A balance bike's front wheel hangs between two fork legs; this job is the left one, 30,000 a year.

Datum is the axle's centre, in the middle of the wheel. The hub's nut face is 47.5 mm to the left, and the leg is clamped against it. The axle is 8 mm and the wheel goes in from below. A washer outside the leg has a 4 mm wide hook, 15 mm above the axle, that must catch in the leg. At the top, the leg joins a steel steerer 28 mm across, on the centre plane. The leg's centreline meets the steerer's axis 174 mm from the datum, and that axis is tilted 5° fore and aft from the line to the datum. The tyre is 250 mm across and 45 mm wide; keep 12 mm away from it.

Hitting a kerb pushes 250 N backward on this leg at the axle. Nothing may yield at 1.5 times that. It gets wet.

Round tube suits the bending, and one piece can reach from axle to steerer if its end is pressed flat. The tube is S235, 25 x 1.2 mm. The kerb load acts about 163 mm below the weld's middle: 41 N·m over 510 mm³ is 80 MPa, a margin of 2.9.

The lowest 35 mm are pressed shut to 2.4 mm thick, so the hub nut and washer clamp on flat faces. The flat is trimmed to 24 mm wide at the tip. An 8.4 mm slot opens downward for the axle, and a 6 mm hole above it takes the washer's hook.

From there the leg leans out slightly, then turns in over the tyre at a knee 54 mm out and 133 mm up. The knee's radius is 62 mm, 2.5 diameters, which the thin wall takes on a mandrel. The nearest point to the tyre is then about 17 mm away. The top is coped to the 28 mm steerer for welding, and the leg is painted with the fork.

The part in FreeCAD (millimetres):

```python
"""Left leg."""

import math
import FreeCAD as App
import Part
from FreeCAD import Vector

FORK_OFFSET = 15
FRONT_SPACING = 95
AXLE_SLOT_W, HOOK_HOLE_D, HOOK_Z = 8.4, 6, 15
STEERER_FOOT_D = 28
LEG_D, LEG_WALL, LEG_BEND_R, LEG_FLAT = 25, 1.2, 62, 35  # the pressed ends flare over 1.2 diameters only
LEG_TIP, LEG_TIP_W, LEG_TIP_R, LEG_BOW, LEG_KNEE, LEG_TOP = 9, 24, 5, 59, (54, 133), 173
LEG_RAKE = math.degrees(math.atan2(FORK_OFFSET, LEG_TOP))
LEG_X = FRONT_SPACING / 2 + LEG_WALL


def flat_width(d, wall):
    return math.pi * (d - wall) / 2 + wall


def rounded_rect(width, height, radius, center):
    x, y = width / 2 - radius, height / 2 - radius
    arcs = [
        Part.makeCircle(radius, center + Vector(cx, cy, 0), Vector(0, 0, 1), angle, angle + 90)
        for cx, cy, angle in ((x, y, 0), (-x, y, 90), (-x, -y, 180), (x, -y, 270))
    ]
    edges = []
    for arc, following in zip(arcs, arcs[1:] + arcs[:1]):
        edges += [arc, Part.makeLine(arc.Vertexes[-1].Point, following.Vertexes[0].Point)]
    return Part.Wire(edges)


def rounded_line(points, radius):
    edges, start = [], points[0]
    for before, corner, after in zip(points, points[1:], points[2:]):
        back = (before - corner).normalize()
        ahead = (after - corner).normalize()
        half_angle = back.getAngle(ahead) / 2
        setback = radius / math.tan(half_angle)
        arc_start, arc_end = corner + back * setback, corner + ahead * setback
        arc_middle = corner + (back + ahead).normalize() * (radius / math.sin(half_angle) - radius)
        edges.append(Part.LineSegment(start, arc_start).toShape())
        edges.append(Part.Arc(arc_start, arc_middle, arc_end).toShape())
        start = arc_end
    edges.append(Part.LineSegment(start, points[-1]).toShape())
    return Part.Wire(edges)


def bent_tube(path, radius, d, wall, flat):
    """A tube along a path of corners; flat is the length of its start that is pressed shut."""
    start = Vector(*path[0])
    wide, round_from = flat_width(d, wall), flat + 1.2 * d
    round_start = start + Vector(0, 0, round_from)

    line = rounded_line([round_start] + [Vector(*p) for p in path[1:]], radius)

    def rod(r):
        return line.makePipeShell([Part.Wire(Part.makeCircle(r, round_start))], True, False, 1)

    tube = rod(d / 2).cut(rod(d / 2 - wall))
    pressed = Part.Face(rounded_rect(2 * wall, wide, 0.1, start)).extrude(Vector(0, 0, flat))

    def flare(inset):
        low = start + Vector(0, 0, flat + inset / 3)
        flat_end = rounded_rect(max(2 * (wall - inset), 0.3), wide - 2 * inset, 0.1, low)
        round_end = rounded_rect(d - 2 * inset, d - 2 * inset, d / 2 - inset - 0.1, round_start)
        return Part.makeLoft([flat_end, round_end], True, True)

    return tube.fuse(pressed).fuse(flare(0)).cut(flare(wall))


LEG_END = [(-flat_width(LEG_D, LEG_WALL) / 2, LEG_FLAT - LEG_TIP - 4), (-LEG_TIP_W / 2, -LEG_TIP),
           (LEG_TIP_W / 2, -LEG_TIP), (flat_width(LEG_D, LEG_WALL) / 2, LEG_FLAT - LEG_TIP - 4)]
LEG_PATH = [(LEG_X, 0, -LEG_TIP), (LEG_X, 0, LEG_BOW), (LEG_KNEE[0], 0, LEG_KNEE[1]),
            (0, 0, math.hypot(LEG_TOP, FORK_OFFSET))]


def make_left_leg():
    steerer = Part.makeCylinder(STEERER_FOOT_D / 2, 1000, Vector(0, FORK_OFFSET, -500))
    steerer.rotate(Vector(0, 0, 0), Vector(1, 0, 0), LEG_RAKE)
    leg = bent_tube(LEG_PATH, LEG_BEND_R, LEG_D, LEG_WALL, LEG_FLAT).cut(steerer)

    side_x = LEG_X - 2 * LEG_WALL
    across = Vector(4 * LEG_WALL, 0, 0)

    outline = Part.makePolygon([Vector(side_x, y, z) for y, z in [*LEG_END, LEG_END[0]]])
    end = Part.Face(outline).extrude(across)
    tip_edges = [
        e for e in end.Edges
        if e.BoundBox.ZMax < -LEG_TIP + 0.1 and e.BoundBox.XLength > LEG_WALL
    ]
    end = end.makeFillet(LEG_TIP_R, tip_edges)
    waste = Part.makeBox(
        4 * LEG_WALL, 2 * LEG_D, LEG_FLAT,
        Vector(side_x, -LEG_D, LEG_END[0][1] - LEG_FLAT),
    ).cut(end)

    r = AXLE_SLOT_W / 2
    slot_top = Part.Arc(Vector(side_x, -r, 0), Vector(side_x, 0, r), Vector(side_x, r, 0)).toShape()
    slot_sides = Part.makePolygon([
        Vector(side_x, r, 0),
        Vector(side_x, r, -2 * LEG_TIP),
        Vector(side_x, -r, -2 * LEG_TIP),
        Vector(side_x, -r, 0),
    ])
    axle_slot = Part.Face(Part.Wire([slot_top, *slot_sides.Edges])).extrude(across)
    hook_hole = Part.makeCylinder(
        HOOK_HOLE_D / 2, 4 * LEG_WALL, Vector(side_x, 0, HOOK_Z), Vector(1, 0, 0)
    )
    return leg.cut(waste).cut(axle_slot).cut(hook_hole)


result = make_left_leg()
Part.show(result)
```
